- Holds a robot joint's stator and passes the joint's torque to the frame. Datum: face against the torque sensor; z runs toward the motor.
- Sensor: flange 106 mm across; a round hat of 73.96 mm stands 9.2 mm in.
- Frame: seat at z = 6, bore 84 beyond it.
- On a 98 mm circle: nine M5 (20°, then every 40°) from the frame, three M3 (0°, 120°, 240°) that close the gear, a 3 mm dowel (330°).
- Stator: 70 mm outside, from z = 11.5 to 47.5.
- Brake housing: face at z = 50, pilot 69.96 mm reaching 2 mm in, three M3 on 77 (0°, 120°, 240°).
- The sensor's lead starts inside the hat's rim at 30° and runs to the rear outside the stator. Its plug needs 8 mm.
- Peak torque 220 N m. The motor's heat must reach the frame.
- Annual number: 60.

Heat and roundness lead here, so I turn it in one piece from 6061-T6, which conducts well, and anodise it. The stator is bonded into a 70 mm bore. The body outside is 83.96 mm and fits the frame's bore closely, so heat crosses a 7 mm wall and a thin gap.

A 6 mm flange is clamped between sensor and frame. Nine M5 at about 6 kN hold 9 x 6,000 x 0.15 x 0.049 = 397 N m by friction, against 220. The three M3 are countersunk, so that the frame sits flat.

In front a 74 mm bore centres the housing on the sensor's hat. A thin lip, 68 mm across, stops the stator.

The lead needs a way through the wall. One 10 mm groove inside and one outside, both at 30°, overlap just behind the flange and open into each other. Their centres lie 4.5 mm apart, so the opening between them is 11.5 mm long and 2 x √(5² - 2.25²) = 8.9 mm wide, and the plug passes. Grooves of 8 mm would open only 2 x √(4² - 2.25²) = 6.6 mm wide, 1.4 mm less than the plug needs. The outer groove leaves 2 mm of wall over the stator.

CAD program (CadQuery, mm):

```python
"""Large motor housing."""

import math
import cadquery as cq

PITCH = {2: 0.4, 2.5: 0.45, 3: 0.5, 4: 0.7, 5: 0.8, 6: 1.0, 8: 1.25, 10: 0.75, 12: 0.5, 15: 0.5, 20: 0.75, 32: 1.5}  # from 10 on they are fine
TAP_DRILL = {2: 1.6, 2.5: 2.05, 3: 2.5, 4: 3.3, 5: 4.2, 6: 5.0, 8: 6.8, 10: 9.2, 12: 11.5, 15: 14.5, 20: 19.25, 32: 30.5}
CLEARANCE = {2: 2.4, 2.5: 2.9, 3: 3.4, 4: 4.5, 5: 5.5, 6: 6.6, 8: 9}
COUNTERSINK = 2.3  # times the thread, for ISO 10642
SLIP = 0.04
LEAD = 0.4  # lead-in chamfer
DOWEL = 3


def spaced(count, first=0):
    return tuple(first + 360 * k / count for k in range(count))


BOLTS = spaced(9, 20)
STACK_BOLTS = spaced(3)
DOWEL_ANGLE = 330
SENSOR_LEAD_ANGLE = 30
LEAD_WAY = 10  # the two grooves then open 8.9 wide into each other, and the sensor's plug needs 8
SPIGOT = 2
SHIM = 0.2

# One size of joint, with the stations along its axis.
case, circle, screw = 106, 98, 5
plate, roller, disc, gear = 8, (60, 90, 13), 5, 23
flanges = (6, 6)
cup_length, sensor = 34, 6
body, stator = 84, (70, 48, 36)

z_roller = plate + 5
z_shoulder = z_roller + roller[2]
z_flange = z_shoulder + 3 + disc
z_case = z_flange + gear
z_motor = z_case + flanges[0]
z_mount = z_motor + flanges[1]
z_cup = z_flange + cup_length
z_gauges = z_cup + SHIM - SPIGOT + sensor
z_stator = z_gauges + 2.3
z_rear = z_stator + stator[2] + 2.5
motor_circle = (body + stator[0]) / 2
hat = body - 10


def circle_of(diameter, angles):
    return [(diameter / 2 * math.cos(math.radians(a)), diameter / 2 * math.sin(math.radians(a))) for a in angles]


def motor_housing():
    """It sits on the whole height of the sensor's hat, and the sensor's lead leaves where a groove inside meets one outside. Here z counts from the joint's output face: the brief's datum, the face against the sensor, lies at z_motor = 63."""
    mouth, shoulder = hat / 2, z_gauges + 0.5
    rim, outside, bore = case / 2, (body - SLIP) / 2, stator[0] / 2

    housing = (
        cq.Workplane("XZ")
        .polyline([
            (mouth, z_motor + LEAD), (mouth + LEAD, z_motor),
            (rim - LEAD, z_motor), (rim, z_motor + LEAD),
            (rim, z_mount - LEAD), (rim - LEAD, z_mount),
            (outside, z_mount),
            (outside, z_rear - LEAD), (outside - LEAD, z_rear),
            (bore + LEAD, z_rear), (bore, z_rear - LEAD),
            (bore, z_stator), (bore - 1, z_stator),
            (bore - 1, shoulder), (mouth, shoulder),
        ])
        .close()
        .revolve(360, (0, 0), (0, 1))
    )

    face = cq.Workplane("XY", origin=(0, 0, z_motor))
    mount = cq.Workplane("XY", origin=(0, 0, z_mount))
    rear = cq.Workplane("XY", origin=(0, 0, z_rear))

    # flange
    housing = (
        housing.copyWorkplane(mount)
        .pushPoints(circle_of(circle, BOLTS))
        .hole(CLEARANCE[screw], flanges[1])
    )
    housing = (
        housing.copyWorkplane(mount)
        .pushPoints(circle_of(circle, STACK_BOLTS))
        .cskHole(CLEARANCE[3], COUNTERSINK * 3, 90, flanges[1])
    )
    housing = (
        housing.copyWorkplane(mount)
        .pushPoints(circle_of(circle, [DOWEL_ANGLE]))
        .hole(DOWEL + SLIP, flanges[1])
    )

    # threads in the rear face, with their tap drill
    threads = circle_of(motor_circle, STACK_BOLTS)
    housing = housing.copyWorkplane(rear).pushPoints(threads).hole(3, 10.5)
    housing = housing.copyWorkplane(rear).pushPoints(threads).hole(TAP_DRILL[3], 10.5 + 3 * PITCH[3])

    # grooves for the sensor's lead
    outer_groove = (
        rear.pushPoints(circle_of(body, [SENSOR_LEAD_ANGLE]))
        .circle(LEAD_WAY / 2)
        .extrude(-(z_rear - z_mount))
    )
    inner_groove = (
        face.pushPoints(circle_of(hat + 1, [SENSOR_LEAD_ANGLE]))
        .circle(LEAD_WAY / 2)
        .extrude(z_stator + 6 - z_motor)
    )
    return housing.cut(outer_groove).cut(inner_groove)


result = motor_housing()
```
